In a two-jointed robotic finger, one motor bends the root joint and a link makes the tip follow. Design that link.

- It joins two parallel steel pins, 2 mm in diameter and 27.6 mm apart. One is fixed in the base, the other in the fingertip.
- It works in slots 2.0 mm wide. Round each pin there is room to a radius of 2.75 mm; between them the slot in the base is 2.9 mm across.
- It swings through 79° about the base pin and turns on both.
- The greatest pull is 15 N, with the tip blocked.
- Play at either pin is magnified at the fingertip, so keep it small.
- Indoor use near sweaty skin; 20 a year.

With only 2.0 mm of slot, the link has to be thin and still wear well on steel pins. Half-hard brass sheet, 1.5 mm thick, does both and leaves 0.25 mm each side. A printed link this thin would wear sooner at the eyes.

The outline is laser cut: a 2.4 mm bar with eyes of 2.5 mm radius, blended by 3 mm fillets. The bar is the weakest section, and at 15 N it carries only 15 / (2.4 × 1.5) = 4.2 MPa. The slots and handling set its size more than strength does.

A laser edge is too rough for a hinge, so the cut leaves pilot holes, which are drilled and reamed to 2.03 mm in a jig. That gives 0.03 mm of running clearance. A light countersink on one face of each eye leads the pins in.

CAD program (OpenSCAD, mm):

```openscad
// Coupling link.

$fn = 96;

ANCHOR = [10.8, -2.7];  // the link's pin in the base
CRANK = [1.6, 23.3];  // the link's pin in the fingertip
PIN = 2;
FREE = 0.03;
LINK_T = 1.5;
LINK_W = 2.4;
LINK_EYE_R = 2.5;
LINK_NECK_R = 3;
LINK_LEAD_IN = 0.15;
LINK_L = norm(CRANK - ANCHOR);
eps = 0.01;

module blank() {
    offset(r = -LINK_NECK_R) offset(delta = LINK_NECK_R) {
        square([LINK_L, LINK_W], center = true);
        for (x = [-LINK_L / 2, LINK_L / 2])
            translate([x, 0]) circle(LINK_EYE_R);
    }
}

module pin_hole() {
    r = (PIN + FREE) / 2;
    translate([0, 0, -eps])
        cylinder(h = LINK_T + 2 * eps, r = r);
    translate([0, 0, LINK_T - LINK_LEAD_IN])
        cylinder(h = LINK_LEAD_IN + eps, r1 = r, r2 = r + LINK_LEAD_IN + eps);
}

module link() {
    difference() {
        linear_extrude(LINK_T) blank();
        for (x = [-LINK_L / 2, LINK_L / 2])
            translate([x, 0, 0]) pin_hole();
    }
}

link();
```
